This screw drives a flaring cone down into a tube. A yoke holds it, with a handle on top and the cone below.

Datum: z = 0 at the lower end face, where the cone's collar bears.

- The yoke's thread is M14 x 1 and 21 mm long.
- Near the end of the feed, with the handle's hub 0.3 mm above the yoke, the cone's seat is 25.2 mm below the yoke's thread.
- Fully raised, the cone's collar meets the yoke's underside.
- The hub has an 11 mm bore, 13 mm deep, with a 4 mm cross pin 6.5 mm above its lower face.
- The cone has a shank 7.95 mm in diameter and 10 mm long, held by a 4 mm cross pin at z = 5.5.
- The push is 2.5 kN and the handle torque up to 8 N m.
- 10,000 a year, for oily use.

The hub's face lies 25.2 + 21 + 0.3 = 46.5 mm above the cone's seat. The lowest 10 mm is plain and 12.5 mm across, so it passes up through the yoke's thread. The other 36.5 mm is threaded. About 20 mm of the yoke's thread is engaged at the bottom, and nearly 11 mm when raised without load.

The cone's socket is 8 mm in diameter and 11.5 mm deep. The shank cannot reach the bottom, so the push goes through the end face. Inside its chamfers that face has about 45 mm², and 2.5 kN gives 56 MPa. A 2.25 mm wall remains round the socket.

The upper stem is 10.95 mm in diameter and 12 mm long, a close slip fit in the hub.

I turn it from 42CrMo4. Thread and socket are cut in one chucking, so that the cone runs true. Blackening barely changes the fits.

The model, in FreeCAD:

```python
"""Feed screw."""

import math
import FreeCAD as App
import Part
from FreeCAD import Vector

FEED_D = 14
FEED_THREAD_L = 36.5
FEED_END_D = 12.5
FEED_END_L = 10
HUB_BORE = 11
STEM_L = 12
SLIP = 0.05
HANDLE_PIN_Z = 6.5
HANDLE_PIN_D = 4
SOCKET_D = 8
SOCKET_L = 11.5
SOCKET_CHAMFER = 0.6
CONE_PIN_Z = 5.5
CONE_PIN_D = 4
CONE_PIN_ANGLE = 20
STEM_AT = FEED_END_L + FEED_THREAD_L
FEED_L = STEM_AT + STEM_L
DRILL_POINT = math.tan(math.radians(31)) / 2


def revolved(section):
    """A round piece about z, from the corners (r, z) of its half section."""
    points = [Vector(r, 0, z) for r, z in section]
    face = Part.Face(Part.makePolygon(points + points[:1]))
    return face.revolve(Vector(0, 0, 0), Vector(0, 0, 1), 360)


def cross_pin(diameter, z):
    """A pin along x, centred on the screw's axis at height z."""
    return Part.makeCylinder(diameter / 2, 2 * FEED_D, Vector(-FEED_D, 0, z), Vector(1, 0, 0))


socket, end, major, stem = SOCKET_D / 2, FEED_END_D / 2, FEED_D / 2, (HUB_BORE - SLIP) / 2
lead = major - end
screw = revolved([(0, SOCKET_L + SOCKET_D * DRILL_POINT), (socket, SOCKET_L), (socket, SOCKET_CHAMFER), (socket + SOCKET_CHAMFER, 0), (end - 0.3, 0), (end, 0.3),
                  (end, FEED_END_L - lead), (major, FEED_END_L), (major, STEM_AT - lead), (end, STEM_AT), (stem, STEM_AT),
                  (stem, FEED_L - 0.5), (stem - 0.5, FEED_L), (0, FEED_L)])
screw = screw.cut(cross_pin(HANDLE_PIN_D, STEM_AT + HANDLE_PIN_Z))
screw = screw.cut(cross_pin(CONE_PIN_D, CONE_PIN_Z).rotated(Vector(0, 0, 0), Vector(0, 0, 1), CONE_PIN_ANGLE))

result = screw
Part.show(result)
```
